Housing for the bypass diode and negative lead on a solar module's back.

- Datum: centre of the underside, which is glued to the backsheet over a 0.8 mm bond.
- Ribbons 8 mm wide rise through the floor at x = -26 and +16, y = 25 mm, and must stay in view for soldering.
- Two copper terminals, 29 x 54.6 x 0.8 mm, centred at x = ±15.5 and reaching from y = -33.6 to +21, are held through slots at y = ±12.5. Each has a fin at its -y end, 5 mm high from the terminal's underside. The diode soldered across them stands 4.5 mm high.
- A 5.7 mm lead leaves toward -x at y = -10, 6.4 mm up, in a sleeve 8 mm in diameter. A separate clamp closes over it from above.
- Potting must cover live metal by 3 mm, and carry 6 W from the diode to the backsheet.
- A snap-on lid covers the rim.
- A beam may pass at y = 49 mm.
- -40 to +85 °C, IP68, self-extinguishing. 500,000 a year.

Flame-retardant polycarbonate, injection moulded, gives walls, posts and catches in one shot. Walls and floor are 2 mm, with 1° of draft.

The rim measures 85 x 81 mm, so a lid has room before the beam. Ribs hold the terminals 4.5 mm up, which lets potting run beneath them. The diode's top is then at 9.8 mm; potting to 13 mm covers it by 3.2 mm, and the 14.5 mm wall keeps it in.

Three 64 x 11 mm windows pierce the floor. The ribbons rise through one, and through all three the potting touches the backsheet and passes heat to it. Four stand-offs set the 0.8 mm bond.

Posts of 2.4 mm pass through the terminals and are staked into 4.6 mm heads. Toward -x the wall has a notch, 10 mm wide at the lead, with a saddle behind it for the lead's jacket. Four wedges outside the wall catch the lid, so no latch opening pierces the wall.

CAD program (CadQuery, mm):

```python
"""Minus box, drawn with its posts staked over the terminals.

side: -1 or 1 where the cable leaves, 0 for a box without a cable.
staked: False gives the posts as moulded.
"""

from math import radians, tan
import cadquery as cq

LID_W = 88
LID_L = 84
LID_R = 15
SKIRT_T = 1.2
LID_PLAY = 0.3
BOX_W, BOX_L, BOX_R = LID_W - 2 * (SKIRT_T + LID_PLAY), LID_L - 2 * (SKIRT_T + LID_PLAY), LID_R - SKIRT_T - LID_PLAY
BOX_H, BOX_WALL, BASE_R, FLOOR_R, ROOT_R, DRAFT = 14.5, 2, 2, 0.8, 0.5, 1
CATCH_X, CATCH_W, CATCH_L, BARB, BARB_SLOPE = 16, 7, 10, 1, 20  # wedges outside the wall
BED_T = 0.8
BED_INSET = 2.5
BED_W = 7
FOOT_D = 2.5
FOOT_X = 24
RISER_Y = 25
WINDOW = (64, 11)
SEAT_Z, RIB_L, RIB_T, BOSS_D = 4.5, 22, 1.2, 3.4
POST_D = 2.4
HEAD_D = 4.6
HEAD_H = 1
TERMINAL_W = 29
TERMINAL_T = 0.8
TERMINAL_GAP = 2
TERMINAL_X, TERMINAL_Z, TERMINAL_EDGE = (TERMINAL_GAP + TERMINAL_W) / 2, SEAT_Z + TERMINAL_T, TERMINAL_GAP / 2 + TERMINAL_W
JAW_X, JAW_T, JAW_BORE, NOTCH_W, CLAMP_W = 33.5, 1.5, 5, 10, 13  # the cable clamp
SEAL_X = JAW_X + JAW_T
SEAL_BORE = 7.5
CABLE_Y = -10
CORE_D = 2.4
CABLE_Z = TERMINAL_Z + CORE_D / 2 - 0.1  # the weld flattens it
SIDES = (-1, 1)
POST_YS = [s * RISER_Y / 2 for s in SIDES]
POSTS = [(s * TERMINAL_X, y) for s in SIDES for y in POST_YS]
STAND_OFFS = [(s * FOOT_X, t * (BOX_L / 2 - BED_INSET - BED_W / 2)) for s in SIDES for t in SIDES]


def box_form(inset, floor, radius):
    """The box's drafted shape, so far inside its outer face, between two heights."""
    outline = cq.Sketch().rect(BOX_W - 2 * inset, BOX_L - 2 * inset).vertices().fillet(BOX_R - inset).reset()
    return (
        cq.Workplane("XY", origin=(0, 0, BOX_H))
        .placeSketch(outline)
        .extrude(floor - BOX_H, taper=DRAFT)
        .edges("<Z")
        .fillet(radius)
    )


def catches():
    """Four wedges outside the wall; their sloping undersides draw the lid's loops down."""
    wall = BOX_L / 2
    return (
        cq.Workplane("YZ", origin=(CATCH_X, wall, BOX_H))
        .polyline([(0, 0), (-BARB, 0), (-BARB, -CATCH_L - 2 * BARB * tan(radians(BARB_SLOPE))), (BARB, -CATCH_L)])
        .close()
        .extrude(CATCH_W / 2, both=True)
        .mirror("YZ", union=True)
        .mirror("XZ", union=True)
    )


def cable_way(diameter, start):
    return cq.Workplane("YZ", origin=(start, 0, CABLE_Z)).circle(diameter / 2).extrude(BOX_W / 2)


def clamp_form(width):
    """A drafted block from the cable's axis to the rim."""
    return (
        cq.Workplane("XY", origin=(JAW_X, 0, CABLE_Z))
        .rect(BOX_W / 2, width, centered=(False, True))
        .extrude(BOX_H - CABLE_Z, taper=-DRAFT)
    )


def clamp_bores():
    return [cable_way(JAW_BORE, TERMINAL_EDGE), cable_way(SEAL_BORE, SEAL_X)]


side = -1
staked = True

box = box_form(0, 0, BASE_R).cut(box_form(BOX_WALL, BOX_WALL, FLOOR_R))

# ribs that carry the terminals
rib_outlines = cq.Sketch().push(POSTS).slot(RIB_L - RIB_T, RIB_T).circle(BOSS_D / 2).reset().clean()
ribs = (
    cq.Workplane("XY", origin=(0, 0, SEAT_Z))
    .placeSketch(rib_outlines)
    .extrude(BOX_WALL - SEAT_Z, taper=-DRAFT)
)
box = box.union(ribs)

if side:
    # saddle under the clamp's jaw
    saddle = (
        cq.Workplane("XY", origin=(side * (JAW_X + JAW_T / 2), CABLE_Y, CABLE_Z))
        .slot2D(CLAMP_W + JAW_T, JAW_T, 90)
        .extrude(BOX_WALL - CABLE_Z, taper=-DRAFT)
    )
    box = box.union(saddle)

floor = box.faces("|Z").filter(lambda f: abs(f.Center().z - BOX_WALL) < 1e-3).val()
box = box.newObject([edge for rib in floor.innerWires() for edge in rib.Edges()]).fillet(ROOT_R)

# the ribbons rise in plain view through one window, and the potting runs under the floor through all
windows = (
    cq.Workplane("XY")
    .rarray(1, RISER_Y, 1, 3)
    .rect(*WINDOW)
    .extrude(BOX_WALL)
    .edges("|Z")
    .fillet(3)
)
box = box.cut(windows)

# stand-offs that set the bed's thickness
box = box.union(cq.Workplane("XY").pushPoints(STAND_OFFS).circle(FOOT_D / 2).extrude(-BED_T))
box = box.union(catches())

if side:
    for cut in (clamp_form(NOTCH_W), *clamp_bores()):
        box = box.cut(cut.rotate((0, 0, 0), (0, 0, 1), 90 - 90 * side).translate((0, CABLE_Y, 0)))

posts = cq.Workplane("XY", origin=(0, 0, SEAT_Z)).pushPoints(POSTS).circle(POST_D / 2)
if staked:
    heads = cq.Workplane("XY", origin=(0, 0, TERMINAL_Z)).pushPoints(POSTS).circle(HEAD_D / 2).extrude(HEAD_H)
    box = box.union(posts.extrude(TERMINAL_T)).union(heads)
else:
    height = TERMINAL_T + HEAD_H * (HEAD_D / POST_D) ** 2
    box = box.union(posts.extrude(height, taper=DRAFT))

result = box
```
